A pump's shaft seal is assembled on this tube, which slides over the 16 mm shaft as one unit and turns with it at 2,920 rpm. Counting from its lower end, it carries a driving ring of 30 mm bore from 2 mm up, a spring of 24.5 mm bore from 8 mm, a carbide ring whose O-ring seals on 23 mm diameter at 24 to 27 mm and which narrows to 21.5 mm bore above 33 mm, and a clamp collar of 20.1 mm bore from 69.5 to 79.5 mm, whose three M5 set screws must reach the shaft. The shaft and tube may rise 2.5 mm within the carbide ring; water at 90 °C and 16 bar pushes the tube up with 340 N, and 6,000 a year are needed.

Everything is threaded on from above, so the diameters fall from bottom to top: a 33 mm lip, a 30 mm foot, the 23 mm sealing step and a 20 mm neck. Stainless 316 resists the water, and turning makes bore and outside in one chucking, so the seal runs true.

The foot is 30.08 mm, a press fit in the driving ring, which stops on the 2 mm lip. The 23 mm step ends at 30.5 mm. After a 2.5 mm rise it just reaches 33 mm, where the carbide ring narrows.

The bore is 16.1 mm. Inside the thick foot, a groove 19.2 mm in diameter and 2.7 mm wide squeezes an O-ring of 2 mm cord by 20% on the shaft. A groove that deep would leave only 0.4 mm of wall in the neck.

Three 5.2 mm holes at 74.5 mm let the set screws through to the shaft, so they hold the 340 N directly.

The model, in CadQuery:

```python
"""Seal sleeve."""

import cadquery as cq

SHAFT_D = 16
SHAFT_BORE = SHAFT_D + 0.1
SEAL_CORD, SEAL_GROOVE_W, SEAL_EDGE = 2, 2.7, 0.3
SHAFT_GROOVE_D = SHAFT_D + 1.6 * SEAL_CORD
SEAL_SLEEVE_D, SEAL_SLEEVE_Z, SEAL_SLEEVE_FOOT = 20, -60, 8
BALANCE_D, BALANCE_L = 23, 30.5  # the sleeve's step lets only three quarters of the water's pressure close the faces
DRIVER_D = 33
DRIVER_BORE = 30
DRIVER_LIP = 2
DRIVER_FIT = 0.08  # over a straight knurl on the sleeve's foot, which is drawn smooth
COLLAR_Z = 9.5
COLLAR_H = 10
SET_SCREWS = 3
SET_SCREW_HOLE = 5.2
SEAL_SLEEVE_L = COLLAR_Z + COLLAR_H - SEAL_SLEEVE_Z

SET_SCREW_WAYS = [30 + k * 360 / SET_SCREWS for k in range(SET_SCREWS)]
DRIVER_SEAT_R = (DRIVER_BORE + DRIVER_FIT) / 2
SEAL_SLEEVE_SKIN = [(SEAL_SLEEVE_D / 2 - 0.5, SEAL_SLEEVE_L), (SEAL_SLEEVE_D / 2, SEAL_SLEEVE_L - 1.2), (SEAL_SLEEVE_D / 2, BALANCE_L),
                    (BALANCE_D / 2 - 0.6, BALANCE_L), (BALANCE_D / 2, BALANCE_L - 1.5), (BALANCE_D / 2, SEAL_SLEEVE_FOOT),
                    (DRIVER_SEAT_R - 0.5, SEAL_SLEEVE_FOOT), (DRIVER_SEAT_R, SEAL_SLEEVE_FOOT - 1), (DRIVER_SEAT_R, DRIVER_LIP), (DRIVER_D / 2, DRIVER_LIP), (DRIVER_D / 2, 0)]

sleeve = (
    cq.Workplane("XZ")
    .polyline([(0, SEAL_SLEEVE_L), *SEAL_SLEEVE_SKIN, (0, 0)])
    .close()
    .revolve(360, (0, 0, 0), (0, 1, 0))
    .faces(">Z")
    .workplane()
    .hole(SHAFT_BORE)
    .edges("%CIRCLE")
    .edges(cq.selectors.RadiusNthSelector(0))
    .chamfer(SEAL_EDGE)
)

groove = (
    cq.Workplane("XY", origin=(0, 0, (SEAL_SLEEVE_FOOT - SEAL_GROOVE_W) / 2))
    .circle(SHAFT_GROOVE_D / 2)
    .extrude(SEAL_GROOVE_W)
)
sleeve = sleeve.cut(groove)

set_screw_hole = (
    cq.Workplane("YZ", origin=(0, 0, SEAL_SLEEVE_L - COLLAR_H / 2))
    .circle(SET_SCREW_HOLE / 2)
    .extrude(SEAL_SLEEVE_D)
)
for way in SET_SCREW_WAYS:
    sleeve = sleeve.cut(set_screw_hole.rotate((0, 0, 0), (0, 0, 1), way))

result = sleeve
```
